Each end of a small air piston is closed by one of these. It keeps a rubber cup on its hub and is what strikes the stop at the end of the stroke.

Interfaces, all on the piston's axis:
- stem through the middle, 1.36 mm across;
- hub on one side, 2.2 mm across; the cup on it fills the space out to the 4.0 mm bore, and air must reach its lips;
- on the other side either the rod's shoulder, flat to 1.86 mm, or a rivet head 2.0 mm across;
- stops: at one end of the stroke a flat ring from 2.8 to 3.7 mm diameter, at the other a floor with a 3.0 mm hole in a recess 3.8 mm across.

A blow of 80 N is to be expected at each stop. The washer must never touch the bore. 20,000 a year.

A flat ring is all the job needs, and 20,000 a year pays for a small strip tool, so it is pierced and blanked from 304 strip and then tumbled. The tumbling matters: a burr would cut the cup.

The outside diameter is a compromise. It has to overlap the floor round the 3.0 mm hole and still enter the 3.8 mm recess. At 3.5 mm it rests on a ring 0.25 mm wide and clears the recess by 0.15 mm all round. The blow there gives 80 / 2.55 = 31 MPa. The same 3.5 mm leaves 0.25 mm to the bore, through which air reaches the cup's lips, and covers enough of the cup to keep it on.

The hole is 1.4 mm, a close slip on the stem. Between hub and stop ring the blow has a lever of about 0.7 mm, which tries to dish the washer with 80 × 0.7 / 2π = 9 N mm. The washer is wide for its hole, so the stress is greatest at the hole's edge, 0.7 mm from the axis. At 0.8 mm thick it is 6 × 9 / (0.8² × 0.7 × ln(3.5 / 1.4)), about 130 MPa. Soft 304 yields at about 205 MPa, so the washer stays flat.

The model, in build123d:

```python
"""Piston washer."""

from build123d import *

STEM_HOLE_D = 1.4  # a close slip on the stem
PISTON_WASHER_D, PISTON_WASHER_T = 3.5, 0.8  # they keep the cups on and meet the stops

with BuildPart() as washer:
    with BuildSketch():
        Circle(PISTON_WASHER_D / 2)
        Circle(STEM_HOLE_D / 2, mode=Mode.SUBTRACT)
    extrude(amount=PISTON_WASHER_T)

result = washer.part
```
